On this racing quadcopter the battery rides on a plate that also ties the tops of six posts together. With the craft's centre as datum and the nose toward −y, the posts take M2.5 screws at (±11, −55), (±11, −25) and (±11, 53). Two upright camera plates, 1.5 mm thick, end in tabs 3.4 mm long and 1.4 mm high at x = ±10.25, y = −48 and −31.2. The camera's lens, 12.6 mm wide with round ends, swings up through this level anywhere forward of y = −45. Propeller discs of 51 mm radius turn round (±71, ±53), and a rubber antenna holder stands behind y = 61.7. An 80 g pack at 10 g presses with 8 N between the middle and rear posts. Make it light; 1,000 are needed a year.

Taken as a beam over the 78 mm between middle and rear posts, 8 N gives 8 x 78 / 4 = 156 N mm. The narrowest sections keep about 17 mm of solid width, so at 1.5 mm thickness the stress is 156 / (17 x 2.25 / 6) = 24 MPa. Carbon-fibre epoxy laminate, with 600 MPa and 55 GPa, bears that over twenty times, and sags 8 x 78³ / (48 x 55,000 x 17 x 1.5³ / 12) = 0.3 mm at full load. The same 1.5 mm hides the 1.4 mm tabs.

The plate is routed from sheet. A notch 15.8 mm wide runs back from the nose to y = −44 and lets the lens swing through. The four tab slots have 0.05 mm of play and a relief at each corner, because a round cutter would leave corners that stop a square tab.

Nine windows take out mass between the load paths. The body stays within about 15 mm of the centreline beside the propellers, which leaves them some 5 mm, and ends at y = 61.3, clear of the antenna holder.

The part in FreeCAD (millimetres):

```python
"""Top plate."""

import math

import FreeCAD as App
import Part
from FreeCAD import Vector

TOP_T = 1.5
SIDE_T = 1.5
POST_HOLE = 2.7
POST_X, NOSE_Y, CAGE_Y, TAIL_Y = 11, -55, -25, 53
NOSE_POSTS, CAGE_POSTS, TAIL_POSTS = ([(POST_X, y), (-POST_X, y)] for y in (NOSE_Y, CAGE_Y, TAIL_Y))
TOP_OUTLINE = [(7.9, -44, 6.4), (7.9, -58, 3), (14, -58, 3), (14, -26, 15), (18.6, -16, 5), (14.6, -1.5, 38), (19.4, 14, 6), (13.7, 24, 15), (13.7, 48.5, 8), (15, 54.5, 3), (3, 61.3, 3)]
TOP_WINDOWS = [[(6.8, -40.5, 1), (0, -28.3, 1)], [(0, 50.6, 2), (7.3, 56.3, 0.8), (6, 57.8, 0.8), (3, 55.6, 1)]]
DIAMOND = [(0, 13, 1), (4.8, 18.5, 1.5), (1.2, 30, 1)]                    # this window and the six of VENTS also go through the rubber pad glued on top, under the battery
VENTS = [[(3.7, -6, 0.8), (3.7, -21.3, 0.8), (10.8, -17, 0.8)],
         [(9.6, -9.3, 0.8), (9.9, 6, 14), (13.3, 13.5, 1.5), (10.2, 18.3, 1.2), (3.9, 7.3, 5), (3.9, 0, 5)],
         [(9.3, 28, 0.8), (9.3, 48, 0.8), (4.3, 42.5, 3), (4.3, 36.5, 3)]]
CAMERA_W = 19                                                             # micro camera, M2 side threads
SIDE_X = CAMERA_W / 2 + SIDE_T / 2
TAB_Y = (-48, -31.2)
TAB_L = 3.4
TAB_PLAY, SLOT_RELIEF = 0.05, 1.1                                         # the slots have square ends, with a relief at each corner


def rounded(corners):
    """A closed outline through corners (x, y, radius)."""
    arcs = []
    for i, (x, y, radius) in enumerate(corners):
        corner = Vector(x, y, 0)
        before = (Vector(*corners[i - 1][:2], 0) - corner).normalize()
        after = (Vector(*corners[(i + 1) % len(corners)][:2], 0) - corner).normalize()
        half_angle = before.getAngle(after) / 2
        tangent = radius / math.tan(half_angle)
        middle = (before + after).normalize() * (radius / math.sin(half_angle) - radius)
        arcs.append((corner + before * tangent, corner + middle, corner + after * tangent))
    edges = []
    for arc, following in zip(arcs, arcs[1:] + arcs[:1]):
        edges.append(Part.Arc(*arc).toShape())
        edges.append(Part.LineSegment(arc[2], following[0]).toShape())
    return Part.Wire(edges)


def other_side(corners):
    return [(-x, y, r) for x, y, r in corners]


def whole(half):
    return half + other_side([c for c in half[::-1] if c[0]])


def both_sides(half):
    return rounded(whole(half))


def vents():
    return [both_sides(DIAMOND), *(rounded(side) for vent in VENTS for side in (vent, other_side(vent)))]


def tab_slot(x, y):
    w, h = (SIDE_T + TAB_PLAY) / 2, (TAB_L + TAB_PLAY) / 2
    r = SLOT_RELIEF / 2
    edges = []
    for s in (1, -1):
        top = Vector(x + s * w, y + s * h, 0)
        upper = Vector(x + s * w, y + s * (h - 2 * r), 0)
        lower = Vector(x + s * w, y - s * (h - 2 * r), 0)
        bottom = Vector(x + s * w, y - s * h, 0)
        edges += [
            Part.Arc(top, Vector(x + s * (w + r), y + s * (h - r), 0), upper).toShape(),
            Part.LineSegment(upper, lower).toShape(),
            Part.Arc(lower, Vector(x + s * (w + r), y - s * (h - r), 0), bottom).toShape(),
            Part.LineSegment(bottom, Vector(x - s * w, y - s * h, 0)).toShape(),
        ]
    return Part.Wire(edges)


def tab_slots():
    return [tab_slot(sx * SIDE_X, y) for sx in (1, -1) for y in TAB_Y]


def plate_solid(outline):
    return Part.Face(outline).extrude(Vector(0, 0, TOP_T))


plate = plate_solid(both_sides(TOP_OUTLINE))
openings = [*vents(), *(both_sides(w) for w in TOP_WINDOWS), *tab_slots()]
plate = plate.cut([plate_solid(o) for o in openings])
plate = plate.cut([Part.makeCylinder(POST_HOLE / 2, TOP_T, Vector(x, y, 0))
                   for x, y in NOSE_POSTS + CAGE_POSTS + TAIL_POSTS])

result = plate
Part.show(result)
```
